- Leads glue from an upright barrel into a dispensing valve and carries the barrel.
- Datum: the valve's front face; distances run forward from it.
- Valve: M5 thread, 5.9 mm deep. A sealing lock nut M5, 3 mm thick, tightens on the face.
- Barrel: its axis is vertical, 29 mm from the face. It stands on a luer adapter with an M5 stud 3 mm long, a hexagon of 8 mm and a flat gasket.
- The far end opens for cleaning and takes an M5 plug with a 3.5 mm stud and gasket.
- The barrel must end exactly upright.
- Glue at 5 bar, silicone or UV-curing, so no light may enter.
- Changing a barrel presses down with about 30 N.
- 300 a year.

A thread stops at no particular angle, yet the barrel must stand upright. So the tube isn't tightened on a shoulder: it is turned until its port looks up, then locked by the nut. The shoulder lies 4.5 mm out, which leaves 1.5 mm beside the nut, more than the 0.8 mm of a full turn.

It is turned from 10 mm hexagon bar in 303, opaque and easy to clean, and the hexagon takes a spanner. A 2 mm bore runs right through, so a wire can clear it once the plug is out.

The hexagon's own face is only 5.8 mm wide, little more than the M5 port. Milled 1 mm deeper over the last 13 mm, it is 6.9 mm wide and seats the adapter's gasket.

The weak place is the thread relief, 4 mm over a 2 mm bore. Pressing with 30 N at 26 mm gives about 130 MPa there, which the steel stands.

The model, in OpenSCAD:

```openscad
// Feed tube. Along +z from the valve's front face; the barrel stands on its +y flat. It is turned until that looks up, then locked by its nut.

$fn = 96;
eps = 0.01;

PITCH = 0.8;  // M5
VALVE_S = 18;
FINE_RELIEF = 1.3;
HEX_AF = 10;
SLEEVE_D = 7.5;
PLUG_TAP = 4.7;
FEED_L = 37;
FEED_BORE = 2;
FEED_SHOULDER = 4.5;
BARREL_Y = -38;
// a flat on the feed tube for the gasket of the luer adapter
BARREL_SEAT = 4;
BARREL_SEAT_L = 13;
BARREL_TAP = 3.2;

HEX_R = HEX_AF / sqrt(3);
FEED_THREAD = 5;
FEED_PORT = -BARREL_Y - VALVE_S / 2;
FEED_STUD = [
    [2, -FEED_THREAD],
    [2.5, 0.5 - FEED_THREAD],
    [2.5, FEED_SHOULDER - FINE_RELIEF],
    [2, FEED_SHOULDER - FINE_RELIEF],
    [2, FEED_SHOULDER],
    [HEX_AF / 2 - 0.2, FEED_SHOULDER],
    [HEX_R + 0.2, FEED_SHOULDER + 0.7]
];
FEED_NOSE = [
    [HEX_R + 0.2, FEED_L - 3.7],
    [HEX_AF / 2 - 0.2, FEED_L - 3],
    [SLEEVE_D / 2, FEED_L - 3],
    [SLEEVE_D / 2, FEED_L - 0.2],
    [SLEEVE_D / 2 - 0.2, FEED_L]
];

// A hole down from the origin
module drilled(d, depth) {
    translate([0, 0, -depth])
        cylinder(d = d, h = depth + eps);
}

module hexagon(across, z, height) {
    translate([0, 0, z])
        cylinder(r = across / sqrt(3), h = height, $fn = 6);
}

difference() {
    intersection() {
        rotate_extrude()
            polygon(concat(
                [[FEED_BORE / 2, -FEED_THREAD]],
                FEED_STUD,
                FEED_NOSE,
                [[FEED_BORE / 2, FEED_L]]
            ));
        hexagon(HEX_AF, -FEED_THREAD - eps, FEED_L + FEED_THREAD + 2 * eps);
    }

    // Seat of the barrel
    translate([-HEX_R - eps, BARREL_SEAT, FEED_L - BARREL_SEAT_L])
        cube([2 * (HEX_R + eps), HEX_AF / 2 - BARREL_SEAT + eps, BARREL_SEAT_L + eps]);

    // Thread of the plug
    translate([0, 0, FEED_L]) {
        drilled(5, PLUG_TAP);
        drilled(5 - PITCH, PLUG_TAP + 1.5);
    }

    // Thread of the barrel
    translate([0, BARREL_SEAT, FEED_PORT])
        rotate([-90, 0, 0]) {
            drilled(5, BARREL_TAP);
            drilled(5 - PITCH, BARREL_TAP + 1.5 * PITCH);
        }
}
```
